- A swinging blade for a rotary mower: it cuts rough grass, lifts it, and folds away when it meets a stone.
- Pivot: a bush of 28 mm diameter, 180 mm from the rotor's axis. The bush leaves 5.6 mm of height between a 44 mm flange below and a 40 mm spacer above.
- Datum for height: the blade's lower face. The carrier's underside is at 17 and reaches 28 mm beyond the pivot.
- Cutting circle: 600 mm in diameter.
- The rotor turns clockwise seen from above, at 3000 rpm. Allow 6.6 kN of pull on the pivot.
- Strikes stones and soil daily.
- Needed: 600 a year.

Soil and stones wear the edge, so the blade is wear steel of 450 HB, 5 mm thick, laser-cut and then bent and ground. Five leaves 0.6 mm of play on the bush, so it swings freely.

It is 60 wide and reaches 118.5 beyond the pivot, which puts its leading corner on the 300 mm radius. The 28.3 bore leaves 31.7 x 5 mm of steel beside it: 6600 / 158 = 42 MPa.

The leading edge is ground at 30 degrees from 40 mm out to the tip, with a 0.5 mm land, since a knife edge would chip. The bevel is on top, so the edge lies at the lowest face.

Behind the edge the outer 55 mm is bent up 28 degrees as a wing that lifts the grass. Steel this hard wants a wide bend, here 20 mm inside. The wing tops out at about 14, below the carrier at 17, so the blade can fold right under it.

The model, in CadQuery:

```python
"""Blade."""

import math
import cadquery as cq

CUT_W = 600
BLADE_T = 5
BLADE_W = 60
BLADE_PIVOT_R = 180
BLADE_TIP = math.sqrt((CUT_W / 2) ** 2 - (BLADE_W / 2) ** 2) - BLADE_PIVOT_R
BLADE_EDGE_FROM = 40
BLADE_BEVEL = 30
BLADE_LAND = 0.5
BLADE_BORE = 28


def lift_wing(start, y, length, width, angle, t, r):
    """A bend up from the blade's edge at y, with inner radius r, and the flange that follows it."""
    a = math.radians(angle)
    on_bend = lambda radius, turn: (y + radius * math.sin(turn), t + r - radius * math.cos(turn))
    along = lambda p: (p[0] + width * math.cos(a), p[1] + width * math.sin(a))
    return (
        cq.Workplane("YZ", origin=(start, 0, 0))
        .moveTo(y, 0)
        .threePointArc(on_bend(r + t, a / 2), on_bend(r + t, a))
        .lineTo(*along(on_bend(r + t, a)))
        .lineTo(*along(on_bend(r, a)))
        .lineTo(*on_bend(r, a))
        .threePointArc(on_bend(r, a / 2), (y, t))
        .close()
        .extrude(length)
    )


def blade_blank():
    half, wing = BLADE_W / 2, BLADE_TIP - 55
    return (
        cq.Workplane("XY")
        .polyline([(-half, -half), (BLADE_TIP, -half), (BLADE_TIP, 4), (wing - 8, 4), (wing - 34, half), (-half, half)])
        .close()
        .extrude(BLADE_T)
        .edges("|Z and <X").fillet(25)
        .edges(cq.selectors.NearestToPointSelector((wing - 34, half, BLADE_T / 2))).fillet(15)
        .edges(cq.selectors.NearestToPointSelector((wing - 8, 4, BLADE_T / 2))).fillet(4)
        .faces("<Z").workplane(origin=(0, 0, 0)).hole(BLADE_BORE + 0.3)
        .union(lift_wing(wing, 4, 55, 15, 28, BLADE_T, 20))  # lift wing
    )


half = BLADE_W / 2
run = (BLADE_T - BLADE_LAND) / math.tan(math.radians(BLADE_BEVEL))
bevel = (
    cq.Workplane("YZ", origin=(BLADE_EDGE_FROM, 0, 0))
    .polyline([(-half, BLADE_LAND), (run - half, BLADE_T), (-half, BLADE_T)])
    .close()
    .extrude(BLADE_TIP)
)

result = blade_blank().cut(bevel)
```
